A fine-adjustment screw pushes one side of a steel arm, 8 mm across, and this part pushes back from the other so that the arm never leaves the screw. Distances count from the arm's surface in mid-position. The arm travels 7.1 mm each way and leans up to 7°. The part slides in a brass barrel with a 5 mm bore, which starts at 8 mm and runs to 43 mm. Behind it, a coil spring 4.6 mm across and 3.4 mm inside rests on a wall at 47 mm. The spring is 33.4 mm long when free and has a rate of 1.03 N/mm. Keep its force between 2 and 20 N over the whole travel. Clean room, no oil; 30 a year.

The length is the real choice here, because it sets the spring's force. Below 20.7 mm the spring would lose the arm at the far end of its travel. At 24 mm the spring is 23 mm long in mid-position, and its force runs from about 3.4 to 18 N, within the limits at both ends.

That length also guides well enough. With the arm farthest away, 8.9 mm of the plunger is still in the bore; with the arm nearest, almost all of it is.

It is a plain pin turned from stainless steel, which needs no plating to run in brass. The diameter is 4.96 mm, for 0.04 mm of play. The end toward the arm has a 1 mm chamfer. When the arm leans it touches the rim of the flat end, and the chamfer brings that point to 1.5 mm from the axis, so the plunger is tilted less in its bore. At the spring's end the same chamfer would leave a flat only 2.96 mm across, 0.44 mm less than the spring's inside, so the end coil would sit on the slope and be wedged out toward the bore. The chamfer at that end is therefore 0.3 mm, for a flat of 4.36 mm. The ends differ, and the one with the 1 mm chamfer must face the arm.

The model, in CadQuery:

```python
"""Theta plunger."""

import cadquery as cq

PLAY = 0.04
PLUNGER_L = 24

result = (
    cq.Workplane("XY")
    .circle((5 - PLAY) / 2)
    .extrude(PLUNGER_L)
    .faces("<Z").edges()
    .chamfer(1)  # toward the arm
    .faces(">Z").edges()
    .chamfer(0.3)  # leaves a flat for the spring's end coil
)
```
